In our lathe's feed gearbox, one fixed gear passes the drive on to the leadscrew. Please design it.

Its partner has 45 teeth, module 1.5, 20 degrees, 12 mm wide, on a parallel shaft 67.5 mm away. It slides into mesh from the left, and both must turn at the same speed. Measure from the partner's left face when engaged.

Your gear sits on a 20 mm shaft, with a round-ended key 6 x 6 x 20 whose middle is 12 mm right of that datum. It must not creep along the shaft, and it has to pass bearing seats of 20.01 mm by hand. Another gear, 25.5 mm in tip radius and 59 mm from our shaft, ends 0.7 mm left of the datum. To the right, 70 mm are free.

The torque reaches 14 N m, in splashed oil. Quantity: 300 a year.

Equal speed at 67.5 mm centres means 45 teeth of module 1.5. At 14 N m the tooth load is 14 N m / 33.75 mm = 415 N. The partner enters from the side and knocks on the tooth ends, so the gear is turned and hobbed from 16MnCr5, which can be given a hard case over a tough core.

The teeth are 12 mm wide, like the partner's, and start at the datum. They cannot grow to the left: their 35.25 mm tip radius and the neighbour's 25.5 mm add up to more than the 59 mm between the shafts.

A 32 mm hub carries on to the right, making the gear 24 mm long, so that it covers the whole key. An M6 set screw in this hub, opposite the keyway, stops the gear from creeping; the wall there gives it 6 mm of thread. The bore is 20.03 mm, which slides over the bearing seats by hand.

The model, in CadQuery:

```python
"""Gear 45."""

import math
import cadquery as cq


def polar(radius, angle):
    return radius * math.cos(math.radians(angle)), radius * math.sin(math.radians(angle))


KEY = {20: (6, 6, 3.5, 2.8)}  # by shaft: width, height, depth in the shaft, in the hub
SLIP = 0.03
BACKLASH = 0.12
FEED_MODULE = 1.5
FEED_W = 12


def tooth_outline(module, count):
    """Involute teeth of 20 degrees, one of them on +x."""
    pitch, pressure = module * count / 2, math.radians(20)
    thick = module * math.pi / 2 - BACKLASH
    base, tip, root = pitch * math.cos(pressure), pitch + module, pitch - 1.25 * module

    def half(r):
        roll = math.acos(min(base / r, 1))
        return math.degrees(thick / (2 * pitch) + math.tan(pressure) - pressure - math.tan(roll) + roll)

    sketch = cq.Workplane("XY").moveTo(*polar(root, -half(root)))
    for k in range(count):
        angle = 360 * k / count
        if k:
            sketch = sketch.lineTo(*polar(root, angle - half(root)))
        sketch = (
            sketch.threePointArc(polar(pitch, angle - half(pitch)), polar(tip, angle - half(tip)))
            .lineTo(*polar(tip, angle + half(tip)))
            .threePointArc(polar(pitch, angle + half(pitch)), polar(root, angle + half(root)))
        )
    return sketch.close()


def hub_gear(module, count, wide=FEED_W, bore=20, hub=32, long=24, screw=6):
    """A keyed gear from z = 0, with its hub and set screw above it."""
    key_width, _, _, deep = KEY[bore]
    gear = tooth_outline(module, count).extrude(wide)
    gear = gear.union(cq.Workplane("XY", origin=(0, 0, wide)).circle(hub / 2).extrude(long - wide))
    gear = gear.cut(cq.Workplane("XY").circle((bore + SLIP) / 2).extrude(long))
    gear = gear.cut(
        cq.Workplane("XY").box(bore / 2 + deep, key_width + SLIP, long, centered=(False, True, False))
    )
    return gear.cut(
        cq.Workplane("YZ", origin=(0, 0, long - 6)).circle(screw / 2).extrude(-(hub / 2 + 1))
    )


result = hub_gear(FEED_MODULE, 45)
```
